This cap closes the rear of a drone's battery for good, and is the face that the owner presses, reads and charges through. From the centre of the sleeve's rim (z forward, y up), the sleeve, of V-0 PC-ABS, is 34 x 24 mm with 2.5 mm corners and a 1.0 wall. A circuit board of 29 x 20 mm has its rear face at z = 2.6, held by two 1.4 x 5 mm screws at (±11.6, -6.6). It carries an upright USB-C socket at (0, -6), 9.25 high with an 8.94 x 3.16 shell, a switch at (0, 1) under a 5 mm button, and four lamps at y = 7, 5 mm apart, under 1.6 mm light pipes. Folded arms end 11 mm behind the rim. A V-0 rating is required, and thumbs push the battery home here; 60,000 a year.

The cap is moulded in the sleeve's own V-0 PC-ABS, because like materials weld well. Ultrasonic welding seals it without screws: a ridge 0.35 mm high on the rim melts into the sleeve's edge, and a lip reaching 1.8 mm inside centres the cap first.

The face bulges to 7 mm behind the rim, on a 48 mm radius. That stiffens the 1.2 mm wall against the thumb and leaves the USB socket's mouth 0.35 mm inside the face, where a plug reaches it fully.

A tube with a 5.2 mm bore guides the button, and its inner end at z = -3.6 stops the button's flange, so the button cannot fall out. Two bosses hold the board at the height that socket and switch need. The charging opening is 9.4 x 3.7 mm, and four small holes pass the light pipes. All openings face the same way, so the mould needs no slide.

The model, in CadQuery:

```python
"""Battery cap."""

import math
import cadquery as cq

WALL = 1.2
THIN = 1.0
CORE_DRAFT = 0.6
RUNNING_PLAY = 0.2
SMALL_PILOT = 1.1
SMALL_BOSS = 3.2
SMALL_DEPTH = 4.7
BOARD_THICK = 1
PACK_WIDE = 34
PACK_HIGH = 24
PACK_R = 2.5
CAP_DEEP, CAP_BULGE, CAP_STEP, WELD_RIDGE = 7, 48, (0.5, 1.2), 0.35
PACK_BOARD_AT = 3.6
PACK_SCREW_AT = (11.6, -6.6)
BUTTON_AT, BUTTON_D, USB_AT = (0, 1), 5, (0, -6)
BUTTON_SEAT = -3.6
GAUGE_AT, GAUGE_PITCH, GAUGE_D = (0, 7), 5, 1.6

PACK_PLAN = (PACK_WIDE, PACK_HIGH, PACK_R, 0, 0)


def slope(degrees):
    return math.tan(math.radians(degrees))


def outline(plan, z, inset):
    """The rounded oblong (wide, long, radius, x, y) at height z, moved inward by inset."""
    wide, long, r, x, y = plan
    w, h, r = wide / 2 - inset, long / 2 - inset, r - inset
    c = r * (1 - math.sqrt(0.5))
    return (
        cq.Workplane("XY", origin=(x, y, z))
        .moveTo(w, r - h)
        .lineTo(w, h - r)
        .threePointArc((w - c, h - c), (w - r, h))
        .lineTo(r - w, h)
        .threePointArc((c - w, h - c), (-w, h - r))
        .lineTo(-w, r - h)
        .threePointArc((c - w, c - h), (r - w, -h))
        .lineTo(w - r, -h)
        .threePointArc((w - c, c - h), (w, r - h))
        .close()
        .val()
    )


def taper(plan, z0, z1, angle=CORE_DRAFT, inset=0, true_at=0):
    """A drafted prism that narrows from z0 to z1; the plan holds at true_at."""
    rate = slope(angle) / math.copysign(1, z1 - z0)
    wires = [outline(plan, z, inset + (z - true_at) * rate) for z in sorted((z0, z1))]
    return cq.Workplane(obj=cq.Solid.makeLoft(wires, True))


def boss(x, y, tip, root, d):
    """A boss that is d across at its tip, and grows toward its root."""
    deep = tip - root
    return cq.Workplane(obj=cq.Solid.makeCone(
        d / 2, d / 2 + deep * slope(CORE_DRAFT), deep, cq.Vector(x, y, tip), cq.Vector(0, 0, -1)
    ))


def pilot(x, y, mouth, floor, d):
    """The cored hole of a thread-forming screw or pin, with its lead-in."""
    r, lead = d / 2, 0.3
    return (
        cq.Workplane("XZ", origin=(x, y, 0))
        .polyline([
            (0, mouth + 0.1),
            (r + lead + 0.1, mouth + 0.1),
            (r, mouth - lead),
            (r - (mouth - floor) * slope(0.55), floor),
            (0, floor),
        ])
        .close()
        .revolve(360, (0, 0), (0, 1))
    )


def bulge(behind):
    """The round across the tail, set back behind the face of the cap."""
    return (
        cq.Workplane("XZ")
        .center(0, CAP_BULGE - CAP_DEEP)
        .circle(CAP_BULGE - behind)
        .extrude(20, both=True)
    )


def cap_skin():
    """The cap bulges across the tail, and its face stands on a low step."""
    side = taper(PACK_PLAN, 0, -CAP_DEEP - 1, 2.5).intersect(bulge(CAP_STEP[1]))
    face = taper(PACK_PLAN, -1, -CAP_DEEP - 1, 2.5, CAP_STEP[0]).intersect(bulge(0))
    return side.faces("<Z").edges().fillet(0.3).union(face.faces("<Z").edges().fillet(0.6))


def cap_hollow():
    return taper(PACK_PLAN, 3, -CAP_DEEP, CORE_DRAFT, THIN + WALL + 0.05).intersect(bulge(WALL))


def gauge_places():
    return [(GAUGE_AT[0] + (k - 1.5) * GAUGE_PITCH, GAUGE_AT[1]) for k in range(4)]


def cap_openings():
    """Power button, four charge lamps and the USB-C socket (8.94 x 3.16 shell)."""
    inner, outer = -3, -CAP_DEEP - 1
    lamps = [boss(x, y, inner, outer, GAUGE_D + 0.05) for x, y in gauge_places()]
    return [
        taper((9.4, 3.7, 1.8, *USB_AT), inner, outer, -CORE_DRAFT, true_at=inner),
        boss(*BUTTON_AT, inner, outer, BUTTON_D + RUNNING_PLAY),
        *lamps,
    ]


def weld_ridge():
    """The energy director on the cap's rim, as it is moulded: the weld melts it into the sleeve."""
    flank = 40
    foot = WELD_RIDGE * slope(flank) + 0.02
    return taper(PACK_PLAN, -0.1, WELD_RIDGE, flank, THIN / 2 - foot).cut(
        taper(PACK_PLAN, -0.2, WELD_RIDGE + 0.1, -flank, THIN / 2 + foot)
    )


board = PACK_BOARD_AT - BOARD_THICK
cap = (
    cap_skin()
    .union(taper(PACK_PLAN, -0.8, 1.8, 1, THIN + 0.06))  # the lip finds the sleeve
    .union(weld_ridge())
    .cut(cap_hollow())
    # guide and seat of the button
    .union(boss(*BUTTON_AT, BUTTON_SEAT, WALL / 2 - CAP_DEEP, BUTTON_D + RUNNING_PLAY + 2 * THIN))
)
for opening in cap_openings():
    cap = cap.cut(opening)
for side in (1, -1):
    x, y = side * PACK_SCREW_AT[0], PACK_SCREW_AT[1]
    cap = cap.union(boss(x, y, board, -CAP_DEEP, SMALL_BOSS).intersect(bulge(THIN / 2)))
    cap = cap.cut(pilot(x, y, board, board - SMALL_DEPTH, SMALL_PILOT))

result = cap
```
